Each rotor drive of a toy drone sits in a pod that is open below. This part closes the pod, clamps the drive's holder and keeps fingers off the gears, while the motor still gets air. Datum: the rotor axis; depths count down from the body's parting plane.

- Pod mouth: 15.2 mm inside radius, rim 8.6 deep. A neck runs inboard to 22.6 mm, 6.9 mm in half width, narrowing to 6.3; its rim is only 6.6 deep.
- Holder's ears: undersides 7.6 deep, 12.8 mm to each side. The pod has pilots above them for 1.4 x 5 mm tapping screws, heads 2.7 mm.
- Turning inside: a gear of 9.2 mm radius, 9.8 to 11.6 deep; its shaft's 2.6 mm head, to 12.2; and, 10.65 mm inboard, a pinion of 2.0 mm radius to 12.1, on a 1 mm shaft ending 13.3 deep.

The drive weighs about 7 g, and the craft may fall 1 m. We need 400,000 a year.

Polypropylene suits a cover that takes knocks from below, and moulding suits its bowl shape. The wall is about 0.8 mm.

A flange of 15.05 mm radius slips inside the pod's mouth and bears on the holder's ears, so the same two screws clamp the holder and hold the cover. Their heads sit in scallops in the bowl's side. At the neck a tongue rises above the flange to close the step in the rim.

The bowl is 13.5 mm deep outside and 12.7 inside, 0.5 mm below the shaft's head. Its side clears the gear by about 1.1 mm. The motor's shaft reaches further down than the floor's inner face, so it gets a 2.6 mm hole instead of a deeper bowl.

Six 4.6 mm holes let air through to the motor. They stand on a 6.1 mm radius, which leaves 1.5 mm of floor between neighbours, and they are too small for a finger.

CAD program (FreeCAD, mm):

```python
"""Pod cover."""

import math
import FreeCAD as App
import Part
from FreeCAD import Vector

SPACING = 130
ARM = SPACING / math.sqrt(2)  # centre to rotor axis
COVER_WALL = 0.8
SEAM = 69.3  # where the upper shell ends and the pod begins
NECK = SEAM - ARM
NECK_BLEND = 7
COVER = [(-13.5, 10.1, 3, -14.1), (-10, 12.2, 4.3, -16.6), (-8.3, 12.85, 4.5, -19.6)]  # height, radius, half width and end of the tongue
COVER_INSIDE = [(-12.7, 9.62, 2.45, -13.75), (-9.6, 11.5, 3.6, -15.75), (-5, 13.1, 4.3, -21.4)]
COVER_FLANGE_R, COVER_FLAT, COVER_TONGUE_W, COVER_TONGUE_END_W, COVER_TONGUE_TOP = 15.05, 14.5, 6.75, 6.15, -6.4
COVER_VENT_D, COVER_VENT_R, COVER_SCREW_Y = 4.6, 6.1, 12.8
CLEAR_D = 1.7
WELL_D = 3
MODULE = 0.3
PINION_TEETH = 11
GEAR_TEETH = 60
MOTOR_X = -MODULE * (PINION_TEETH + GEAR_TEETH) / 2
SHAFT_HEAD_D = 2.6
EAR_Z = -7.6


def lean(height, angle):
    return abs(height) * math.tan(math.radians(angle))


def post(at, d, root, tip, draft):
    """A round boss, pin or hole, d across at its tip and wider toward its root."""
    way = 1 if tip > root else -1
    return Part.makeCone(d / 2 + lean(tip - root, draft), d / 2, abs(tip - root), Vector(*at, root), Vector(0, 0, way))


def keyhole(z, r, w, end, end_w=None):
    """A circle that blends into a neck toward -x."""
    end_w = end_w or w
    y = w + NECK_BLEND
    x = -math.sqrt((r + NECK_BLEND) ** 2 - y * y)
    meet = Vector(x, y, 0) * (r / (r + NECK_BLEND))
    way = Vector(-x, -y, 0).normalize() + Vector(0, -1, 0)
    middle = Vector(x, y, 0) + way.normalize() * NECK_BLEND

    def line(a, b):
        return Part.LineSegment(Vector(*a, z), Vector(*b, z)).toShape()

    def arc(a, b, c):
        return Part.Arc(Vector(*a, z), Vector(*b, z), Vector(*c, z)).toShape()

    return Part.Wire([
        line((end, end_w), (end, -end_w)),
        line((end, -end_w), (x, -w)),
        arc((x, -w), (middle.x, -middle.y), (meet.x, -meet.y)),
        arc((meet.x, -meet.y), (r, 0), (meet.x, meet.y)),
        arc((meet.x, meet.y), (middle.x, middle.y), (x, w)),
        line((x, w), (end, end_w)),
    ])


def cover_screw_places():
    return [(0, COVER_SCREW_Y), (0, -COVER_SCREW_Y)]


def cover_scallops():
    return [post(at, WELL_D, COVER[0][0] - 1, EAR_Z - COVER_WALL, 1) for at in cover_screw_places()]


floor = COVER[0][0]

room = Part.makeLoft([keyhole(*row) for row in COVER_INSIDE], True, True)
flange_room = keyhole(EAR_Z, COVER_FLANGE_R - COVER_WALL, COVER_TONGUE_W - COVER_WALL, NECK + 0.1 + COVER_WALL, COVER_TONGUE_END_W - COVER_WALL)
room = room.fuse(Part.Face(flange_room).extrude(Vector(0, 0, 2))).removeSplitter()
room = room.cut([post(at, WELL_D + 2 * COVER_WALL, floor, EAR_Z, 1) for at in cover_screw_places()])

flange = keyhole(EAR_Z - COVER_WALL, COVER_FLANGE_R, COVER_TONGUE_W, NECK + 0.1, COVER_TONGUE_END_W)
cover = Part.Face(flange).extrude(Vector(0, 0, COVER_TONGUE_TOP - EAR_Z + COVER_WALL))
cover = cover.cut(Part.makeBox(20 + 16.3, 40, -EAR_Z, Vector(-16.3, -20, EAR_Z)))  # only the tongue rises above the flange
cover = cover.cut(Part.makeBox(20 - COVER_FLAT, 20, -floor, Vector(COVER_FLAT, -10, floor)))  # a flat keeps the gate clear of the skirt
cover = cover.fuse(Part.makeLoft([keyhole(*row) for row in COVER], True, True)).removeSplitter()
cover = cover.cut([room, *cover_scallops()])

holes = []
for i in range(6):
    angle = math.radians(30 + 60 * i)
    holes.append((COVER_VENT_R * math.cos(angle), COVER_VENT_R * math.sin(angle), COVER_VENT_D / 2))
holes.append((0, 0, SHAFT_HEAD_D / 2 + 0.4))
holes.append((MOTOR_X, 0, 1.3))
holes += [(x, y, CLEAR_D / 2) for x, y in cover_screw_places()]
cover = cover.cut([Part.makeCylinder(r, 10, Vector(x, y, floor - 1)) for x, y, r in holes])

result = cover.removeSplitter()
Part.show(result)
```
